This piece joins a robot's forearm tube to its wrist housing. Heights are from the housing's port face.

- Port: 75 mm across, 54 H7 recess 3.5 mm deep. Eight M3 hexagon screws, started beforehand, lie on a 64 mm circle at 22.5° and every 45° on; their washers are 6 mm across. A 2.5 mm dowel at radius 34 and 46° stands 2.5 mm high.
- The wrist must come off with a spanner from the side, the screws staying in.
- Tube: 75 mm outside, 69 mm bore, end at 8.5 mm; 3 mm cross hole at 14.5 mm, along 0°.
- A slit plastic ring, 72 mm bore, covers the screws from 1.5 to 7.4 mm; its foot, up to 2.5 mm, is 75.5 mm across.
- Wire plugs pass through the middle.
- Bending up to 45 N m; 1,500 a year.

Screws that stay in call for keyholes. Their 6.8 mm ends pass the heads, and a 13° twist brings the 3.4 mm slots under them, while the dowel meets the end of its own slot.

The slotted plate is 2.5 mm thick. At 1.3 N m each screw presses about 2,170 N onto some 14 mm², 154 MPa, and more on the slot's open side. So I take 7075-T6, which yields near 500 MPa, and turn, mill and anodise it.

Above the plate a groove 3.7 mm high goes in to a neck 55 mm across, which gives washers and spanner room. With its 42 mm bore the neck sees 45,000 / 10,780 = 4.2 MPa. Turned steps either side of the groove seat the plastic ring.

The spigot is 68.8 mm across and 24 mm long, 0.1 mm clear of the tube all round for adhesive, with a 2.98 mm cross hole for pins.

The part in OpenSCAD (millimetres):

```openscad
// Forearm flange.

$fn = 192;
eps = 0.01;

SEAM_PLAY = 0.045;
TUBE_BOND_GAP = 0.1;
SLIDE_PLAY = 0.05;
LEAD_IN = 0.5;
EDGE = 0.3;
DOWEL_D = 3;
DOWEL_GRIP = 0.02;
DOWEL_TIGHT = DOWEL_D - DOWEL_GRIP;
STOP_SLOT_PLAY = 0.2;
FOREARM_TUBE_R = 37.5;
FOREARM_TUBE_WALL = 3;
SPIGOT_LENGTH = 24;
SPIGOT_WALL = 4;
FOREARM_COLLAR_Z = 8.5;
TUBE_PIN_INSET = 6;
FOREARM_NECK_R = 27.5;
FOREARM_BORE_R = 21;
RING_T = 1;
RING_SEAT_H = 1.2;

// The small joint
r = 38;
flange_t = 2.5;
face_z = 7.4;
screw_clearance = 3.4;
seam_r = 32;
seam_angles = [for (a = [0:45:315]) a + 22.5];
twist = 13;
keyhole = 6.8;
seam_dowel = 2.5;
dowel_at = [34, 46];  // radius, angle
pilot_r = 27;
pilot_h = 2.5;
ring_seat_r = r - 2 * RING_T;

FOREARM_SPIGOT_R = FOREARM_TUBE_R - FOREARM_TUBE_WALL - TUBE_BOND_GAP;
FOREARM_SPIGOT_BORE_R = FOREARM_TUBE_R - FOREARM_TUBE_WALL - SPIGOT_WALL;
end_z = FOREARM_COLLAR_Z + SPIGOT_LENGTH;
step_z = face_z - RING_SEAT_H;

function toward(p, q, distance) =
    let (a = [p[0], p[1]], b = [q[0], q[1]])
    a + (b - a) * distance / norm(b - a);

// An outline from corners [r, z] or [r, z, chamfer].
function chamfered(corners) =
    let (n = len(corners))
    [for (k = [0:n - 1])
        let (p = corners[k])
        each len(p) == 2 ? [p] : [
            toward(p, corners[(k + n - 1) % n], p[2]),
            toward(p, corners[(k + 1) % n], p[2])
        ]
    ];

module ring_section(r0, r1, z0, z1) {
    translate([r0, z0]) square([r1 - r0, z1 - z0]);
}

// A slot with round ends, along an arc about the origin.
module arc_slot(radius, angle, width) {
    steps = 12;
    polygon([
        for (k = [0:steps])
            let (a = angle + twist * k / steps)
            (radius + width / 2) * [cos(a), sin(a)],
        for (k = [steps:-1:0])
            let (a = angle + twist * k / steps)
            (radius - width / 2) * [cos(a), sin(a)]
    ]);
    for (a = [angle, angle + twist])
        rotate(a) translate([radius, 0]) circle(d = width);
}

// The seam screws' heads pass the wide ends; a twist brings them over the narrow ends, and the dowel against its stop
module keyholes() {
    for (a = seam_angles) {
        arc_slot(seam_r, a, screw_clearance);
        rotate(a + twist) translate([seam_r, 0]) circle(d = keyhole);
    }
    // The slot whose end meets the seam's dowel.
    arc_slot(dowel_at[0],
             dowel_at[1] + STOP_SLOT_PLAY / 2 / dowel_at[0] * 180 / PI,
             seam_dowel + STOP_SLOT_PLAY);
}

module forearm_flange_profile() {
    polygon(chamfered([
        [FOREARM_BORE_R, -pilot_h, 1],
        [pilot_r - SEAM_PLAY, -pilot_h, LEAD_IN],
        [pilot_r - SEAM_PLAY, 0],
        [FOREARM_TUBE_R, 0, EDGE],
        [FOREARM_TUBE_R, FOREARM_COLLAR_Z],
        [FOREARM_SPIGOT_R, FOREARM_COLLAR_Z],
        [FOREARM_SPIGOT_R, end_z, 1],
        [FOREARM_SPIGOT_BORE_R, end_z, 1],
        [FOREARM_SPIGOT_BORE_R, FOREARM_COLLAR_Z + 4],
        [FOREARM_BORE_R, FOREARM_COLLAR_Z + 4, 1]
    ]));
}

// The slide ring's two seats, and between them the room for the seam screws' heads.
module forearm_flange_grooves() {
    ring_section(ring_seat_r, r, flange_t, face_z);
    ring_section(ring_seat_r - SLIDE_PLAY, r, flange_t - RING_SEAT_H, step_z);
    ring_section(FOREARM_NECK_R, r, flange_t, step_z);
}

module cross_holes() {
    translate([0, 0, FOREARM_COLLAR_Z + TUBE_PIN_INSET])
        rotate([0, 90, 0])
            cylinder(d = DOWEL_TIGHT, h = 2 * FOREARM_TUBE_R + 1, center = true);
}

difference() {
    rotate_extrude()
        difference() {
            forearm_flange_profile();
            forearm_flange_grooves();
        }
    translate([0, 0, -eps])
        linear_extrude(flange_t + 2 * eps) keyholes();
    cross_holes();
}
```
